Phase A's 1,600 A leaves the top of the breaker and must get back to a busbar behind it. Two nested leaves share the current; you design the outer one, which touches both ends.

The datum is the middle of the bar's front face. The bar is 60 mm high and takes three M10 bolts at 28 pitch. The breaker terminal's rear face is 183 mm forward, with four M12 holes on a 44.45 square centred 67.5 below. The breaker's case begins 113.5 below.

Insulating ties hold the risers against a fault's 84 kN/m sideways push. Each has two M12 bolts 44.45 apart: one in front of the terminal leg, 11.5 above the datum, the other on top, 105 forward, bearing at a height of 70.5.

The inner leaf's bends measure 26 mm outside. Phase B's riser is centred 115 mm to the right; keep 19 mm of air. Ambient is 40 °C, rise 65 K. Weight and price matter. 1,200 a year.

The terminal's rear face and the bar's front face look at each other, 183 mm apart, so the leaf is an upside-down U that drops behind the terminal and in front of the bar.

It is aluminium 6101, 90 × 10 mm. Half the current gives 800 / 900 = 0.9 A/mm², and 800 / (61 × 10) = 1.3 between the tie holes. The leaf weighs about 1.0 kg; in copper it would be 3.2. A width of 90 leaves 25 mm of air to phase B, and a fault's sideways push meets the full 90 mm, not the 10.

The flat bar is bent soft, aged to T6, then drilled and tinned. Both bends have a 25 mm inside radius. That is 1 mm tighter than the outside of the inner leaf, so the two meet on their flats and not in the corners.

The rear leg is flat up to 35.5 mm above the bar's middle and so covers the bar's whole height. The front leg ends 8 mm above the breaker's case.

The model, in build123d:

```python
"""Outer riser A. X runs to the right, Y to the rear and Z up; the middle of the bar's front face is at (0, -60, 0)."""

import math
from functools import cache
from build123d import *

BUS_Z = 1076
BAR_W, BAR_T, BAR_PITCH, BAR_Y = 60, 10, 87, -50
BAR_Z = [BUS_Z + (1.5 - i) * BAR_PITCH for i in range(4)]
BAR_FACE = BAR_Y - BAR_T
RISER_W, RISER_T, RISER_R, RISER_TOP, RISER_STEP, RISER_KNEE = 90, 10, 16, 1267, 40, 24
BRACE_Z = 1218
BRACE_Y = -165
RISER_BOLTS = (-28, 0, 28)
RISER_HOLE = 11
LAP_HOLE = 14.5
BREAKER_Z = 952
RAIL_Y = -202
BACK_SHEET = 1
CASE_BACK = -20
BREAKER_Y = RAIL_Y - BACK_SHEET + CASE_BACK
TERMINAL_Z = 20
TANG_Y = 187
NEMA = 44.45
NEMA_4 = [(i * NEMA / 2, j * NEMA / 2) for i in (-1, 1) for j in (-1, 1)]
ANGLE_H = 76


def shifted(points, by):
    return [(x + by[0], y + by[1]) for x, y in points]


def band(points, radius, offsets):
    """The strip between two offsets (to the left) of a line through points, whose corners have that radius."""
    points = [Vector(p) for p in points]
    ways = [(b - a).normalized() for a, b in zip(points, points[1:])]
    lefts = [way.rotate(Axis.Z, 90) for way in ways]
    with BuildSketch() as section:
        with BuildLine():
            for off in offsets:
                last = points[0] + lefts[0] * off
                for corner, before, after in zip(points[1:], lefts, lefts[1:]):
                    hand, middle = math.copysign(radius, before.cross(after).Z), (before + after).normalized()
                    centre = corner + middle * (hand / middle.dot(before))
                    arc = [centre + side * (off - hand) for side in (before, middle, after)]
                    Line(last, arc[0])
                    ThreePointArc(*arc)
                    last = arc[2]
                Line(last, points[-1] + lefts[-1] * off)
            for end in (0, -1):
                Line(*[points[end] + lefts[end] * off for off in offsets])
        make_face()
    return section.sketch


def circles(d, points=((0, 0),)):
    with BuildSketch() as sketch:
        with Locations(*points):
            Circle(d / 2)
    return sketch.sketch


def about(size, middle=0):
    return middle - size / 2, middle + size / 2


def along(axis, sketch, limits, mode=Mode.ADD):
    """Extrudes a sketch between two limits. Along X it lies in (Y, Z), along Y in (X, Z), along Z in (X, Y)."""
    low, high = sorted(limits)
    plane = {"X": Plane.YZ.offset(low), "Y": Plane.XZ.offset(-high), "Z": Plane.XY.offset(low)}[axis]
    extrude(plane * sketch, high - low, dir=plane.z_dir, mode=mode)


def cut(axis, sketch, limits):
    along(axis, sketch, limits, Mode.SUBTRACT)


RISER_FRONT, RISER_BACK, RISER_TANG = BREAKER_Y - TERMINAL_Z + RISER_T, BAR_FACE - RISER_T, BREAKER_Z + TANG_Y
RISER_LAPS = shifted(NEMA_4, (0, RISER_TANG)) + [(x, BRACE_Z) for x in about(NEMA)]
RISER_TIES = [(x, BRACE_Y) for x in about(NEMA)]


def riser_path(phase, outer):
    """The face of a leaf that lies toward the other, as (y, z), with z from the middle of its bar; B and C step out past the bars above theirs."""
    z, knee, drop = BAR_Z[phase], RISER_KNEE + outer, RISER_BACK - RISER_STEP * bool(phase)
    path = [(RISER_FRONT, RISER_TANG - ANGLE_H / 2 - z), (RISER_FRONT, RISER_TOP - z), (drop, RISER_TOP - z)]
    return path + [(drop, knee + RISER_STEP), (RISER_BACK, knee)] * bool(phase) + [(RISER_BACK, -BAR_W / 2)]


def riser(phase, outer):
    """One of the two nested leaves from the back of a pole's top tang to its bar. The outer is bent a little tighter, so that their flats meet."""
    with BuildPart() as leaf:
        along("X", band(riser_path(phase, outer), RISER_R + RISER_T - outer, (0, RISER_T if outer else -RISER_T)), about(RISER_W))
        cut("Y", circles(LAP_HOLE, shifted(RISER_LAPS, (0, -BAR_Z[phase]))), about(2 * RISER_T, RISER_FRONT))
        cut("Y", circles(RISER_HOLE, [(step, 0) for step in RISER_BOLTS]), about(2 * RISER_T, RISER_BACK))
        cut("Z", circles(LAP_HOLE, RISER_TIES), about(2 * RISER_T, RISER_TOP - BAR_Z[phase]))
    return leaf.part


@cache
def make_outer_riser_a():
    return riser(0, True)


result = make_outer_riser_a()
```
